- Job: one half of a visual zero mark on a welding robot's shoulder and elbow. After a lost position count, a fitter turns the joint by eye to within 1.5° of zero.
- Datum: the centre of a flat pad, 34 × 16, on the arm between the two joints. It has two M3 threads on its long axis, 9 either side of the datum.
- A pointer 2 thick stands square to the pad, 14 to 16 from the datum along the long axis. At zero its tip is on that axis, 3 above the pad.
- The pointer sweeps past as the joint turns, and must not touch.
- Measured along the pad's long axis, the tip is 112 from the shoulder axis, or 100 from the elbow axis.
- Spatter, dust and wiping; the mark must stay readable for the arm's life.
- 8,000 a year.

The mark has to be read by eye and never adjusted, so a flat plate with a notch is enough. I cut it by laser from 2 mm stainless steel 304, which needs no paint that spatter could burn off. With the tip 3 above the pad, a 2 mm plate leaves 1 mm of air.

The plate is 32 × 12 and stays on its pad. Its end lies 16 from the centre, level with the pointer's far face. The V-notch there is 3 deep, more than the pointer's 2, so the whole edge of the tip shows against it. It is 3 wide at the mouth: half of that at a lever of 100 is 0.9°, inside the 1.5° allowed.

Two 3.4 holes, 18 apart, take the M3 screws. The corners are rounded by 2 because hands wipe over them.

CAD program (FreeCAD, mm):

```python
"""Home mark."""

import FreeCAD as App
import Part
from FreeCAD import Vector

CLEAR = {3: 3.4, 4: 4.5, 5: 5.5, 6: 6.6, 8: 9, 10: 11, 16: 18}

MARK_HOLES = [(-9, 0), (9, 0)]
MARK_LENGTH, MARK_WIDTH, MARK_SHEET = 32, 12, 2


def mark_blank():
    blank = Part.makeBox(MARK_LENGTH, MARK_WIDTH, MARK_SHEET, Vector(-MARK_LENGTH / 2, -MARK_WIDTH / 2, 0))
    corners = [e for e in blank.Edges if abs(e.CenterOfMass.z - MARK_SHEET / 2) < 1e-6]
    return blank.makeFillet(2, corners)


def make_home_mark():
    """On the lower arm; at zero a pointer's tip stands over the notch in its end."""
    x = MARK_LENGTH / 2
    points = [(x, 1.5), (x - 3, 0), (x, -1.5), (x + 1, 0), (x, 1.5)]
    notch = Part.Face(Part.makePolygon([Vector(u, v, 0) for u, v in points]))
    mark = mark_blank().cut(notch.extrude(Vector(0, 0, MARK_SHEET)))
    for u, v in MARK_HOLES:
        mark = mark.cut(Part.makeCylinder(CLEAR[3] / 2, MARK_SHEET, Vector(u, v, 0)))
    return mark.removeSplitter()


result = make_home_mark()
Part.show(result)
```
